- Each track frame of a 3.4 tonne loader hangs on the machine's body by two short arms. This is one arm.
- Datum: outer face of the body's side wall. A bolting flange, 20 mm thick, 240 mm long and 150 mm high, lies on it. The track frame's inner plate begins 96 mm out.
- The flange's four M16 threads sit 98 mm fore and aft and 45 mm above and below its centre. Their tap must run out freely.
- Worst case, one arm alone carries its side's share: 20.9 kN upward at the track's middle, 223 mm out from the wall, with 14.6 kN sideways at the ground, 300 mm below the arm's centre.
- Stones, mud and shock; joined for good at both ends.
- Make 40 a year.

Between flange and track plate there are 96 - 20 = 76 mm, and that is the part's length. It must resist bending and twist over this short distance, so I saw it from rectangular box tube in S355 and weld it at both ends. A machined or cast block would gain nothing here.

At the flange the upward load acts 203 mm out and gives 4.2 kN m. Scrubbing in a turn adds 14.6 kN x 0.3 m = 4.4 kN m. A tube of 150 x 100 x 8 mm, laid with its 150 mm fore and aft, has about 110 cm3 against this, so the stress is near 80 MPa. That leaves room for shocks.

The tube's sides lie 75 mm from the centre. The threads' edges begin at 90 mm, so the tap passes 15 mm clear of it.

The model, in build123d:

```python
"""Track mount.

z points out from the body and starts on the flange's outer face, 20 mm from the wall; x runs fore and aft.
"""

import math
from functools import cache
from build123d import *

UP = (0, 0, 1)
TUB = 455
TRACK_X = 678
TRACK_FRAME_GAP = 224
INNER_T = 15
TRACK_IN = TRACK_X - TRACK_FRAME_GAP / 2
MOUNT_SECTION, MOUNT_FLANGE = (150, 100, 8), (240, 150, 20)
MOUNT_LONG = TRACK_IN - INNER_T - TUB - MOUNT_FLANGE[2]


def mirrored(points):
    """A half outline, closed by its mirror image."""
    return [*points, *[(-p[0], *p[1:]) for p in reversed(points) if p[0]]]


def outline(points):
    """A face through the corners; a third number rounds its corner."""
    corners = []
    for before, here, after in zip([points[-1], *points], points, [*points[1:], points[0]]):
        p = Vector(here[:2])
        if len(here) > 2 and here[2]:
            a, b = (Vector(before[:2]) - p).normalized(), (Vector(after[:2]) - p).normalized()
            half = math.acos(a.dot(b)) / 2
            reach = here[2] / math.tan(half)
            corners.append((p + a * reach, p + (a + b).normalized() * (here[2] / math.sin(half) - here[2]), p + b * reach))
        else:
            corners.append((p,))
    edges = []
    for corner, following in zip(corners, [*corners[1:], corners[0]]):
        if len(corner) == 3:
            edges.append(Edge.make_three_point_arc(*corner))
        if (following[0] - corner[-1]).length > 1e-6:
            edges.append(Edge.make_line(corner[-1], following[0]))
    return Face(Wire(edges))


def box_section(width, height, wall):
    return outline([(*p, 2 * wall) for p in mirrored([(width / 2, -height / 2), (width / 2, height / 2)])]) - outline(
        [(*p, wall) for p in mirrored([(width / 2 - wall, -height / 2 + wall), (width / 2 - wall, height / 2 - wall)])])


def box_tube(section, length, start=(0, 0), end=(0, 0)):
    """A length of box tube along z; each end has a mitre and a bevel."""
    with BuildPart() as tube:
        extrude(Plane.XY.offset(-section[0]) * box_section(*section), amount=length + 2 * section[0], dir=UP)
        split(bisect_by=Plane((0, 0, 0), z_dir=(*[-math.tan(math.radians(a)) for a in start], 1)), keep=Keep.TOP)
        split(bisect_by=Plane((0, 0, length), z_dir=(*[-math.tan(math.radians(a)) for a in end], 1)), keep=Keep.BOTTOM)
    return tube.part


@cache
def make_track_mount():
    return box_tube(MOUNT_SECTION, MOUNT_LONG)


result = make_track_mount()
```
